An M8 inductive switch has to see when a gripper jaw reaches a set position, and this is the target it sees. The target rides on an M5 setting screw, which moves it along the jaw and is the datum here. It runs in a pocket 28 mm wide whose ceiling is 7.1 mm above the screw's axis; the fixed housing passes 7.4 mm below, and the switch's face lies 8 mm below. Turning the screw must shift the target without turning it. Greasy, dusty air, no load beyond the screw's; 600 a year.

An inductive switch sees steel best, so the cam is a plain steel block. Free-cutting bar is milled, drilled and tapped quickly, and blackening is protection enough in grease.

The block is 14 mm high. That puts its underside 1 mm from the switch and still 0.4 mm clear of the housing, with 0.1 mm left above. It is 27.6 mm wide in the 28 mm pocket, so the pocket's walls stop it from turning and the screw can only move it lengthwise.

Its length of 8 mm matches the switch's diameter and gives the M5 thread ten turns, cut right through. The upright edges are rounded by 1.5 mm.

The model, in CadQuery:

```python
"""Switch cam."""

import cadquery as cq

THREAD_LEAD_IN = 0.2
CAM_POCKET_W = 28
CAM_L, CAM_H, CAM_R, CAM_GAP = 8, 14, 1.5, 0.2
CAM_THREAD_D = 5
CAM_W = CAM_POCKET_W - 2 * CAM_GAP

cam = (
    cq.Workplane("XY")
    .box(CAM_L, CAM_W, CAM_H)
    .edges("|Z")
    .fillet(CAM_R)
    .faces(">X")
    .workplane(origin=(CAM_L / 2, 0, 0))
    .hole(CAM_THREAD_D)
    .faces(">X")
    .edges("%CIRCLE")
    .chamfer(THREAD_LEAD_IN)
)

result = cam
```
